A camera behind a dome tilts on the shaft of a micro servo. The bracket holds that servo. Datum: the housing's axis and the front face of a metal bulkhead; x is to the right, looking aft.

- Bulkhead: a bar 12 mm high, centred 12 mm above the axis, with M3 screws 30 mm left and right.
- Servo shaft: crosses the housing's axis 47 mm ahead of the bulkhead, pointing right.
- Servo body: 22.8 x 12.2 mm, long side fore and aft, its middle 5.3 mm behind the shaft. Its ears rest on a face at x = -1. Two 2.2 mm tapping screws, 8.6 mm ahead of the shaft and 19.2 mm behind it, enter 7 mm deep.
- Servo lead: three wires, 1 mm thick each, leave the upper side of the case 4 mm behind the shaft, at x = -12 to -14.
- The servo goes in from the right; the arm of the camera's cradle swings on that side. The cradle's camera plate crosses in front of the servo, 19 mm ahead of the shaft, and tilts 45 degrees up and down.
- Torque: 0.18 N m at most.
- Dry air; 20 a year.

With only 0.18 N m to carry, shape matters more than strength. The servo's seat stands square to the foot and at another height, which is awkward to mill but free when printed, so I sinter it in PA12.

The foot is a strip 69 x 12 x 4 mm that covers the bulkhead's bar and takes both screws. From it an upright plate, 8 mm thick, runs forward and slopes down from the bar to the axis. It lies wholly to the left of x = -1, so the cradle's side stays free. Its rounded front corners reach 14.4 mm from the shaft, so the camera plate clears them by 4.6 mm.

The 8 mm gives the ear screws their full 7 mm in 1.7 mm pilot holes. The servo's opening is 23.3 x 12.7 mm, a quarter of a millimetre clear all round, so the ears locate it and not the case.

Beside the opening 3.65 mm of wall is left above and below. The servo's peak torque puts about 180 / 16 = 11 N into each, which is next to nothing.

The servo's lead must pass the opening beside the case, which takes 12.2 + 1 = 13.2 mm, and a plain opening of 12.7 would keep the servo out. So the opening's upper edge has a notch 5 mm wide and 2 mm deep, through the whole 8 mm, centred 4 mm behind the shaft. That leaves 1.65 mm of wall there, and 11 N on 1.65 x 8 mm is under 1 MPa. The lead goes through first, and its three wires lie side by side in the notch as the case follows.

The part in CadQuery (millimetres):

```python
"""Servo bracket."""

import cadquery as cq

CLEAR = {2: 2.4, 2.5: 2.9, 3: 3.4, 4: 4.5, 5: 5.5, 6: 6.6}
PILOT = {2.2: 1.7, 2.9: 2.3}
TUBE_L = 318
SPIGOT_L = 26
BULKHEAD_T = 6
TRAY_L = 246
TRAY_T = 8
TRAY_Z = 8
TRAY_SCREW_X = 30
BRACKET_T = 4
TRAY_REAR = TUBE_L / 2 - SPIGOT_L - BULKHEAD_T
TRAY_FRONT = TRAY_REAR - TRAY_L
TILT_Y = -172
SERVO_X = -1
SERVO_L = 22.8
SERVO_W = 12.2
SERVO_AX = 6.1
SERVO_HOLES = (-19.2, 8.6)
SERVO_SEAT_T = 8
LEAD_BACK = 4  # the servo's lead leaves its case so far behind the shaft
LEAD_NOTCH_W = 5
LEAD_NOTCH_DEEP = 2
SIDES = (-1, 1)

TRAY_MID = TRAY_Z + TRAY_T / 2
BRACKET_Y = TRAY_FRONT - BULKHEAD_T  # the brackets stand on the front bulkhead: z forward, y up

bracket_foot = (
    cq.Workplane("XY", origin=(0, TRAY_MID, 0))
    .box(2 * TRAY_SCREW_X + 9, 12, BRACKET_T, centered=(True, True, False))
    .faces(">Z")
    .workplane()
    .pushPoints([(s * TRAY_SCREW_X, 0) for s in SIDES])
    .hole(CLEAR[3])
)

reach = BRACKET_Y - TILT_Y
seat_plane = cq.Workplane("YZ", origin=(SERVO_X, 0, 0))
seat = (
    seat_plane
    .polyline([
        (TRAY_MID + 6, 0),
        (TRAY_MID + 6, 10),
        (10, reach - 20),
        (10, reach + 12.5),
        (-10, reach + 12.5),
        (-10, reach - 24),
        (TRAY_MID - 6, 0),
    ])
    .close()
    .extrude(-SERVO_SEAT_T)
    .edges("|X and (not <Z)")
    .fillet(4)
    .copyWorkplane(seat_plane)
    .pushPoints([(0, reach + SERVO_AX - SERVO_L / 2)])
    .rect(SERVO_W + 0.5, SERVO_L + 0.5)
    .cutBlind(-SERVO_SEAT_T)
    .copyWorkplane(seat_plane)
    .pushPoints([(SERVO_W / 2 + 0.25, reach - LEAD_BACK)])
    .rect(2 * LEAD_NOTCH_DEEP, LEAD_NOTCH_W)  # lets the lead pass beside the case; half of it lies in the opening
    .cutBlind(-SERVO_SEAT_T)
    .copyWorkplane(seat_plane)
    .pushPoints([(0, reach + z) for z in SERVO_HOLES])
    .circle(PILOT[2.2] / 2)
    .cutBlind(-SERVO_SEAT_T)
)

result = bracket_foot.union(seat)
```
